- The middle of a pan-tilt head: it stands on the pan neck, carries the tilt bearings and encloses the tilt drive.
- Datum: where the axes cross; tilt lies along x, pan along z.
- Neck, at z = -71: a spigot 75.85 mm across and 1.8 high; four M5 screws from below on a 92 mm circle, at 45°, reaching 7 mm in. Leads rise at x = ±31.
- Bearing barrels, at x = ±60: 100 mm across, spigots 55.96 across and 6 long; four M4 screws each on an 80 mm circle, at 45°, reaching 8 mm in.
- Drive: slides in along y. Its 44 mm wide foot is at z = -62 on a 0.3 to 0.7 mm shim, with M4 threads at x = ±12. Leads loop up to z = 40.
- Covers close both ends at y = ±50, with M3 screws at z = 50 and -66.5.
- 250 N sideways at the top. Splashes. 60 a year.

Both barrels must share one axis and the drive must sit true to it, so I make the yoke as one closed ring instead of screwed plates. It is milled from a 6061 block, with outline and window cut from the ends, and then powder coated. The bores, the neck's recess, the threads and all joint faces, the drive's seat among them, are masked: a coat of 0.06 to 0.1 mm takes at least 0.12 mm off a bore, and the barrels' spigots have only 0.04 mm of play. A casting would need a tool and the same machining afterwards.

The ring is 120 mm wide and 100 deep, the barrels' diameter. The window is 102 mm wide and runs from z = -62.5, which leaves 0.5 mm for the middle shim, up to 45, above the leads.

The walls are 9 mm thick for the sake of the joints: they take the 6 mm spigots and 8 mm of M4 thread. The push barely loads them, with 125 N × 54 mm on 1,350 mm³, or 5 MPa. The floor is 8.5 mm, for the M5 threads.

The underside has a 76 mm recess, 2 mm deep, for the neck, and two 12 mm holes for leads. The arched roof is 20 mm thick in the middle, where the upper cover screws go in.

The model, in CadQuery:

```python
"""Yoke."""

import cadquery as cq

PITCH = {2.5: 0.45, 3: 0.5, 4: 0.7, 5: 0.8, 6: 1, 8: 1.25, 10: 1.5}
CORE = {2.5: 2.05, 3: 2.5, 4: 3.3, 5: 4.2, 6: 5, 8: 6.8, 10: 8.5}
CLEAR = {2.5: 2.9, 3: 3.4, 4: 4.5, 5: 5.5, 6: 6.6, 8: 9, 10: 11}
NECK_PILOT_D = 76
NECK_PCD = 92
NECK_RECESS = 2
SHIM_T = 0.5
BRACKET_BACK = 62
YOKE_X, YOKE_Y, YOKE_BOTTOM, YOKE_SHOULDER, YOKE_TOP, YOKE_WALL, YOKE_CEILING = 60, 50, -71, 53, 65, 9, 45
BARREL_PILOT_D = 56
BARREL_PCD = 80
YOKE_LEAD_D = 12

YOKE_LEAD_HOLES = [(-30, 0), (30, 0)]
YOKE_DRIVE_HOLES = [(-12, 0), (12, 0)]
FACE_SCREWS = [(0, YOKE_CEILING + 5), (0, YOKE_BOTTOM + YOKE_WALL / 2)]


def tap(plane, places, m, depth):
    """Blind tapped holes; the core hole runs three pitches further."""
    thread = plane.pushPoints(places).circle(m / 2).extrude(-depth)
    core = plane.pushPoints(places).circle(CORE[m] / 2).extrude(-(depth + 3 * PITCH[m]))
    return thread.union(core)


def yoke_block():
    """The head's middle block, seen from the front."""
    return (
        cq.Workplane("XZ")
        .moveTo(-YOKE_X, YOKE_SHOULDER)
        .threePointArc((0, YOKE_TOP), (YOKE_X, YOKE_SHOULDER))
        .lineTo(YOKE_X, YOKE_BOTTOM)
        .lineTo(-YOKE_X, YOKE_BOTTOM)
        .close()
        .extrude(YOKE_Y, both=True)
        .edges("|Y").edges("<Z").fillet(18)
        .edges("|Y").edges(">Z").fillet(5)
    )


def yoke_window():
    bottom = -BRACKET_BACK - SHIM_T
    return (
        cq.Workplane("XY", origin=(0, 0, (YOKE_CEILING + bottom) / 2))
        .box(2 * (YOKE_X - YOKE_WALL), 2 * YOKE_Y, YOKE_CEILING - bottom)
        .edges("|Y").fillet(10)
    )


YOKE_UNDERSIDE = cq.Workplane("XY", origin=(0, 0, YOKE_BOTTOM))
YOKE_SIDES = cq.Workplane("YZ")
YOKE_FRONT = cq.Workplane("XZ", origin=(0, -YOKE_Y, 0))

face_taps = tap(YOKE_FRONT, FACE_SCREWS, 3, 8)

yoke = (
    yoke_block()
    .cut(yoke_window())
    .cut(YOKE_SIDES.circle(BARREL_PILOT_D / 2).extrude(YOKE_X + 1, both=True))
    .cut(YOKE_SIDES.polarArray(BARREL_PCD / 2, 45, 360, 4).circle(4 / 2).extrude(YOKE_X + 1, both=True))
    .cut(YOKE_UNDERSIDE.circle(NECK_PILOT_D / 2).extrude(NECK_RECESS))
    .cut(YOKE_UNDERSIDE.polarArray(NECK_PCD / 2, 45, 360, 4).circle(5 / 2).extrude(YOKE_WALL))
    .cut(YOKE_UNDERSIDE.pushPoints(YOKE_LEAD_HOLES).circle(YOKE_LEAD_D / 2).extrude(YOKE_WALL))
    .cut(YOKE_UNDERSIDE.pushPoints(YOKE_DRIVE_HOLES).circle(CLEAR[4] / 2).extrude(YOKE_WALL))
    .cut(face_taps)
    .cut(face_taps.mirror("XZ"))
)

result = yoke
```
